This housing keeps the rolling ball of a robot car's caster in place. Datum: deck underside, on the caster's axis; depths run down, and the floor is at 14.5 mm.

- Main ball: 12 mm, centre 8.0 mm deep when pushed up. It must not fall out.
- Four 3 mm balls bear on it from above, centres 5.0 mm from the axis and 2.4 mm deep, at 45 degrees to the screw line.
- A cover 1 mm thick lies between housing and deck. Its 12.25 mm skirt reaches 4.0 mm deep, with four tabs 1.7 mm wide in line with the small balls.
- Two 2 mm thread-forming screws stand 8.2 mm each side of the axis, with tips 6.0 mm deep.
- The deck's rim is 8.5 mm from the axis.
- Load up to 2 N, 1 mm floor edges.
- 6,000 a year; tool without side slides.

PA6 slides well on steel and takes thread-forming screws. The cup is injection moulded.

The ball goes in from the top, into a seat 12.2 mm across. The mouth is 10.5 mm, too small to let it out. The ball can drop 0.4 mm, and then still hangs 0.1 mm above the floor. The cup ends 11.8 mm deep. Even with its ball resting on the floor it stands about 2 mm clear, enough for a 1 mm edge.

The small balls reach 6.5 mm from the axis, past the 6.2 mm bore, so they need pockets in the wall. Each pocket opens outward through a window with a 1.8 mm throat, which a 3 mm ball can't enter. The windows run out at the top, so one core draws them straight.

The cup is 15.8 mm across with walls of about 1.7 mm. Pilot holes of 1.6 mm run 6.6 mm deep in two bosses, and leave 1.2 mm of wall toward the ball.

CAD program (build123d, mm):

```python
"""Caster cup."""

from math import cos, radians, sqrt, tan
from build123d import *

deck_t = 2
motor_h = 10
tyre_d = 43
caster_pitch = 16.4
cup_d, cup_h, cup_edge_r = 15.8, 11.8, 1.8
cup_boss_d, cup_boss_h = 5.2, 8
cup_blend_r, blend_bite = 1.5, 0.1
lid_t = 1  # the plug's flange lies between the cup and the deck, and closes the windows at the top
window_w, window_h, window_angle = 2.3, 4.7, 45
window_throat = 1.8
ball_d, small_ball_d, small_ball_count = 12, 3, 4
ball_lift = 0.5
ball_play, ball_drop = 0.1, 0.2  # the seat is wider than the ball, and lies below it
mouth_land = 0.5
contact_angle = 48  # of the small balls above the big one's equator; they stand high in their windows, where they can't wedge
pilot_d, pilot_depth = 1.6, 6.6
draft = 0.6
lead_in = 0.3
axle_z = tyre_d / 2
low_top = axle_z - motor_h / 2
low_under = low_top - deck_t
ball_z = ball_d / 2 + ball_lift - low_under
cup_boss_x = caster_pitch / 2
seat_r, seat_z = ball_d / 2 + ball_play, ball_z - ball_drop
socket_r = small_ball_d / 2 + ball_play
small_ball_r = (ball_d + small_ball_d) / 2 * cos(radians(contact_angle))
slope = tan(radians(draft))
cup_bore_r = seat_r - (seat_z + lid_t) * slope
BASE = (Align.CENTER, Align.CENTER, Align.MIN)
HANG = (Align.CENTER, Align.CENTER, Align.MAX)


def mirrored(x, y):
    """A place and its mirror images about both centre lines."""
    return sorted({(i * x, j * y) for i in (-1, 1) for j in (-1, 1)})


def cup_body():
    """The outside of the caster with its two screw bosses, cup and lid in one."""
    # a blend runs out just inside both the wall and the boss
    to_cup, to_boss = cup_d / 2 + cup_blend_r - blend_bite, cup_boss_d / 2 + cup_blend_r - blend_bite
    blend_x = (to_cup ** 2 - to_boss ** 2 + cup_boss_x ** 2) / (2 * cup_boss_x)
    blend_y = sqrt(to_cup ** 2 - blend_x ** 2)
    with BuildPart() as boss:
        with BuildSketch():
            Polygon((cup_boss_x, 0), (blend_x, blend_y), (0, 0), (blend_x, -blend_y), align=None)
        extrude(amount=cup_boss_h, dir=(0, 0, -1))
        with Locations((blend_x, blend_y), (blend_x, -blend_y)):
            Cone(cup_blend_r + cup_boss_h * slope, cup_blend_r, cup_boss_h, align=HANG, mode=Mode.SUBTRACT)
        with Locations((cup_boss_x, 0)):
            Cone(cup_boss_d / 2 - cup_boss_h * slope, cup_boss_d / 2, cup_boss_h, align=HANG)
    with BuildPart() as body:
        Cone(cup_d / 2 - cup_h * slope, cup_d / 2, cup_h, align=HANG)
        fillet(body.edges().filter_by(GeomType.CIRCLE).sort_by(Axis.Z)[0], cup_edge_r)
        with PolarLocations(0, 2):
            add(boss.part)
    return body.part


def cup_windows():
    """Four slots, open toward the lid. Each begins as a pocket for a small ball, behind a throat that is too narrow to pass or wedge it."""
    jamb = [(small_ball_r, window_throat / 2), (small_ball_r + socket_r, window_throat / 2), (cup_d / 2, window_w / 2)]
    with BuildPart() as window:
        with BuildSketch():
            Polygon(*((x, -y) for x, y in jamb), *reversed(jamb), align=None)
        extrude(amount=window_h, taper=-draft)
        with Locations((small_ball_r, 0)):
            Cone(socket_r - window_h * slope, socket_r, window_h, align=BASE)
    with BuildPart() as windows:
        with Locations((0, 0, -lid_t - window_h)):
            with PolarLocations(0, small_ball_count, window_angle):
                add(window.part)
    return windows.part


lip_z = mouth_land - cup_h
mouth = sqrt(seat_r ** 2 - (lip_z - seat_z) ** 2)
with BuildPart() as cup:
    add(cup_body())
    split(bisect_by=Plane.XY.offset(-lid_t), keep=Keep.BOTTOM)
    # the 12 mm ball goes in from the lid's side; the mouth is too small to pass it
    with BuildSketch(Plane.XZ):
        with BuildLine():
            Polyline((mouth, lip_z), (mouth, -cup_h), (0, -cup_h), (0, -lid_t), (cup_bore_r + lead_in, -lid_t), (cup_bore_r, -lid_t - lead_in), (seat_r, seat_z))
            RadiusArc((seat_r, seat_z), (mouth, lip_z), seat_r)
        make_face()
    revolve(axis=Axis.Z, mode=Mode.SUBTRACT)
    add(cup_windows(), mode=Mode.SUBTRACT)
    with Locations(*((x, y, -lid_t) for x, y in mirrored(cup_boss_x, 0))):
        Cylinder(pilot_d / 2, pilot_depth - lid_t, align=HANG, mode=Mode.SUBTRACT)
        Cone(pilot_d / 2, (pilot_d + lead_in) / 2, lead_in, align=HANG, mode=Mode.SUBTRACT)

result = cup.part
```
